Water leaves a pool robot upward, driven by a propeller above a sealed motor. The duct leads it from the hull to the outlet grille. Heights count from the motor box's cover, on the propeller's axis. Four posts, 12 mm high, stand on a 42.5 mm radius at 45° to the robot's sides, each with a hole for a 3.5 mm thread-forming screw. The motor's tower is 46 mm across and 47 mm high. The propeller, 49.6 mm across, sweeps from 60 to 74 mm. From 81 mm upward the top panel has a round sleeve, 56.4 mm inside, and the grille's bars begin at 93.7 mm. The flow is 10 m³/h against 3.4 kPa, in chlorinated water. 30,000 are needed a year.

The duct must be wide round the tower and close round the propeller, so it is a stepped tube of moulded ABS. The load is slight, and a 2.3 mm wall is ample.

- Its foot rests on the posts, so water enters all round through the 12 mm gap beneath.
- Below, it is 68 mm outside and 63.4 mm inside, leaving a ring 8 to 9 mm wide round the tower. The tightest passage is just above, about 7 mm between the tower's top edge and the narrowing tube.
- From 46 to 58 mm of height it narrows to a bore of just under 52 mm. The propeller's tips then run about 1 mm from the wall, which limits the water that slips back.
- It ends at 93 mm, just under the grille, 55.6 mm across. About 0.4 mm of play lets the panel drop over it.
- The bore narrows all the way up, so the core draws out downward without slides. Four lugs, 3 mm thick, take the screws.

CAD program (CadQuery, mm):

```python
"""Duct, on the propeller's axis. Z counts from 128 mm below the top of the motor box's cover, so the foot, 12 mm above the cover, is at 140."""

import cadquery as cq

WALL = 3
ST35 = (3.5, 2.8, 3.9, 8)
CLEAR = 2
DUCT_DS, DUCT_ZS, DUCT_WALL, DUCT_LUG_R = (68, 55.6), (140, 174, 186, 221), 2.3, 42.5

(wide, narrow), (z0, z1, z2, z3), t = [d / 2 for d in DUCT_DS], DUCT_ZS, DUCT_WALL

duct = (
    cq.Workplane("XZ")
    .polyline([(wide, z0), (wide - 0.4, z1), (narrow + 0.4, z2), (narrow, z3), (narrow - t, z3), (narrow + 0.4 - t, z2 - 1), (wide - 0.4 - t, z1 - 1), (wide - t, z0)])
    .close()
    .revolve(360, (0, 0, 0), (0, 1, 0))
)

lugs = (
    cq.Workplane("XY", origin=(0, 0, z0))
    .polarArray(DUCT_LUG_R - 6, 45, 360, 4)
    .slot2D(12 + 11, 11)
    .extrude(WALL)
    .polarArray(DUCT_LUG_R, 45, 360, 4)
    .circle(ST35[CLEAR] / 2)
    .cutBlind(WALL)
    .moveTo(0, 0)
    .circle(wide - 1)
    .cutBlind(WALL)
)

result = duct.union(lugs)
```
